Job: the lower shell of a plug-in battery that children slide into the tail of a 25 g quadcopter. 200,000 a year.

The origin is on the floor at the aircraft's middle, nose to -y, battery home.
- Bay: 16.8 mm wide, z 6.7 to 16.5, with rounded lower edges. Its floor and sides end at y 15; behind that the battery is open to the fingers from below. The battery enters toward -y.
- Lid: lies on this shell at z 15.5, is 0.8 thick, and is fixed for good. Under it a weld rib 0.75 deep runs just inside this shell's walls, and a cross rib at the latch's root, y 19.4 to 21.4, reaches down to z 14.1 and rests on this shell. A third rib, 12.1 mm wide, hangs down to z 14 close behind the circuit board, y -9.8 to -8.6, and braces it; this shell must leave it room. Its finger latch, 5 mm wide, bends down behind y 21; at y 31 it must be stopped after about 1.4 mm, from z 14.7.
- Cell: 14 x 26 x 6.8 mm and 5.1 g, y -6.8 to 19.2, with 1 mm for foam in front and above. Two tabs leave its front at x ±1.6.
- Circuit board: upright, 14.2 x 7 x 0.8, front face at y -10.6, centred at z 11.5. Its socket, 4.4 wide, reaches y -13.8 from z 11.4 up.

In a 1.5 m fall the cell brings 0.075 J. Thumb and finger must be able to draw the battery out.

The shell has to slide, take knocks and be joined for good. Polypropylene does all three, since it welds ultrasonically. The walls are 0.8 mm and the outside is 16.4 mm wide, which leaves 0.2 mm a side in the bay. The nose narrows and rises over its first 3.6 mm, so it finds the opening.

Inside, a bulkhead at each end keeps the cell from running into the board when the aircraft falls. The front one is parted by 4.8 mm for the tabs. The circuit board drops into two upright slots, 0.95 mm wide for its 0.8 mm. Everything goes in from above, and the mould opens the same way.

The front wall is notched for the socket. The tail wall is notched 2.2 mm deep, and the floor of that notch stops the latch before it is overbent.

For grip, six ribs run down the sloping tail and end in teeth under it, which give the fingers an edge to pull on.

The part in CadQuery (millimetres):

```python
"""Battery tray."""

import math
import cadquery as cq

DRAFT = 1
SHUT_OFF = 3  # lean of faces along which the mould's halves pass each other
FAR = 40  # reach of a cutting sketch
RING_Z0 = 16.5
DECK_Z = RING_Z0
POLE_Z = 12.6
SOCKET_W = 4.4
SOCKET_L = 3.2
SOCKET_BELOW = 1.2
PACK_Y0, PACK_Z0, PACK_Z1, PACK_HALF, PACK_R, PACK_WALL, PACK_BLEND = -13.8, 6.9, DECK_Z - 0.2, 8.2, 2.6, 0.8, 20
PACK_SEAM_Z = PACK_Z1 - PACK_WALL
PACK_ROWS = [(PACK_Y0, 7.7, 8.3), (-10.2, PACK_HALF, PACK_Z0), (22, PACK_HALF, PACK_Z0), (33, 7.9, 9.4)]  # the nose tapers to lead into the bay
PACK_REAR = 32.5
PACK_REAR_LEAN = 33
PACK_SHOULDER = [(8.05, 27.3), (5.6, PACK_REAR)]
WELD_RIB_H = 0.75
GRIP_RIBS, GRIP_PITCH, GRIP_W, GRIP_H, GRIP_Y, GRIP_Z = 6, 1.7, 0.8, 0.4, 26.8, 6.6
LATCH_HALF = 2.5
LATCH_ROOT_T = 2.2
LATCH_NOTCH_H = 2.2
GUARD_BOARD_Y = PACK_Y0 + SOCKET_L
GUARD_BOARD_SIZE = (14.2, 7, 0.8)
BOARD_SLOT_X, BULKHEAD_Y, TAB_WAY = 6.55, -8.6, 4.8
CELL_SIZE = (14, 26, 6.8)  # pouch cell 681426
CELL_PAD_ROOM = 1
CELL_Y0 = BULKHEAD_Y + PACK_WALL + CELL_PAD_ROOM
CELL_Y1 = CELL_Y0 + CELL_SIZE[1]


def tan(degrees):
    return math.tan(math.radians(degrees))


def both_sides(points):
    """An outline from its left half."""
    return points + [(-x, y) for x, y in reversed(points) if x]


def prism(plane, points, reach=FAR):
    """An outline on a plane, run through to both sides."""
    return cq.Workplane(plane).workplane(offset=-reach).polyline(points).close().extrude(2 * reach)


def block(x0, x1, y0, y1, z0, z1, taper=DRAFT):
    """A drafted block that has these sizes at z0 and narrows toward z1, up or down."""
    return (
        cq.Workplane("XY", origin=((x0 + x1) / 2, (y0 + y1) / 2, z0))
        .rect(abs(x1 - x0), abs(y1 - y0))
        .extrude(z1 - z0, taper=taper)
    )


def trough(rows, rim_z, radius, inset=0.0, over=0.0, blend=0.0):
    """A body with round bilges and drafted sides through rows of (y, half width at the rim, bottom). blend rounds the knee at the last row but one."""
    sections = []
    for y, half, bottom in rows:
        top, low = half - inset + over * tan(DRAFT), half - inset - (rim_z - bottom - inset) * tan(DRAFT)
        points = both_sides([(low, bottom + inset), (top, rim_z + over)])
        section = cq.Sketch().polygon(points + points[:1]).vertices("<Y").fillet(radius - inset).reset()
        sections.append(section.moved(cq.Location(cq.Vector(0, 0, -y))))
    hull = cq.Workplane("XZ").placeSketch(*sections).loft(ruled=True)
    if blend:
        hull = (
            hull.edges()
            .filter(lambda edge: all(abs(end.Y - rows[-2][0]) < 0.001 for end in edge.Vertices()) and edge.Center().z < rim_z - 1)
            .fillet(blend - inset)
        )
    return hull


def pack_rear_y(z):
    return PACK_REAR - (PACK_SEAM_Z - z) * tan(PACK_REAR_LEAN)


def pack_body(inset=0.0):
    """The tray as one solid, or what lies so far inside its skin."""
    front = [(PACK_Y0 + inset + (PACK_SEAM_Z + 0.1 - z) * tan(0.6), z) for z in (0, DECK_Z + 1)]
    rear = [(pack_rear_y(z) - inset / math.cos(math.radians(PACK_REAR_LEAN)), z) for z in (DECK_Z + 1, 0)]
    (x0, y0), (x1, y1) = PACK_SHOULDER
    plan = (
        cq.Workplane("XY", origin=(0, 0, PACK_SEAM_Z + 1))
        .polyline(both_sides([(2 * x0 - x1, -FAR), (2 * x0 - x1, 2 * y0 - y1), (2 * x1 - x0, 2 * y1 - y0)]))
        .close()
    )
    if inset:
        plan = plan.offset2D(-inset, "intersection")
    return (
        trough(PACK_ROWS, PACK_SEAM_Z, PACK_R, inset, inset, PACK_BLEND)
        .intersect(prism("YZ", front + rear))
        .intersect(plan.extrude(-PACK_SEAM_Z, taper=DRAFT))
    )


def tray_notches():
    """For the socket in front, and for the latch behind, which this notch's floor stops before it yields."""
    return [block(-SOCKET_W / 2 - 0.3, SOCKET_W / 2 + 0.3, PACK_Y0 - 0.6, PACK_Y0 + 1.5, PACK_SEAM_Z + 0.1, POLE_Z - SOCKET_BELOW - 0.1, SHUT_OFF),
            block(-LATCH_HALF - 0.5, LATCH_HALF + 0.5, PACK_REAR - 3.5, PACK_REAR + 0.8, PACK_SEAM_Z + 0.1, PACK_SEAM_Z - LATCH_NOTCH_H, SHUT_OFF)]


def make_battery_tray():
    board_back, cell_stop, top = GUARD_BOARD_Y + GUARD_BOARD_SIZE[2] + 0.05, BULKHEAD_Y + PACK_WALL, PACK_SEAM_Z - WELD_RIB_H - 0.15
    tray = pack_body().cut(pack_body(PACK_WALL))
    # slots for the protection board, and a bulkhead at each end of the cell; the front one is parted for the tabs
    walls = block(-PACK_HALF, PACK_HALF, CELL_Y1, CELL_Y1 + PACK_WALL + 0.1, PACK_Z0, PACK_Z1 - LATCH_ROOT_T, 0.5)
    for side in (1, -1):
        wing = block(side * TAB_WAY / 2, side * PACK_HALF, BULKHEAD_Y - 0.05, cell_stop + 0.05, PACK_Z0, top, 0.5)
        walls = (
            walls
            .union(block(side * BOARD_SLOT_X, side * PACK_HALF, GUARD_BOARD_Y - 0.1 - PACK_WALL, GUARD_BOARD_Y - 0.1, PACK_Z0, top - 0.2, 0.5))
            .union(block(side * BOARD_SLOT_X, side * PACK_HALF, board_back, BULKHEAD_Y + 0.3, PACK_Z0, top - 0.2, 0.5))
            .union(wing.edges(">Z").edges(">Y").chamfer(0.4))
        )
    tray = tray.union(walls.intersect(pack_body(PACK_WALL / 2)))
    for notch in tray_notches():
        tray = tray.cut(notch)
    # ribbed grip: the ribs run down the tail and end in a row of teeth under it, by which the thumb draws the battery
    low, high = GRIP_Z + 1.8, PACK_SEAM_Z - LATCH_NOTCH_H - 0.2
    rib = prism("YZ", [(GRIP_Y, low), (GRIP_Y, GRIP_Z + 0.2), (GRIP_Y + 0.2, GRIP_Z), (GRIP_Y + GRIP_W + 0.2, GRIP_Z), (pack_rear_y(high - 0.8) + GRIP_H, high - 0.8),
                       (pack_rear_y(high) + 0.02, high), (pack_rear_y(high) - 0.2, high), (pack_rear_y(low) - 0.2, low)], GRIP_W / 2)
    ribs = cq.Workplane("XY").rarray(GRIP_PITCH, 1, GRIP_RIBS, 1).eachpoint(lambda loc: rib.val().moved(loc))
    return tray.union(ribs)


result = make_battery_tray()
```
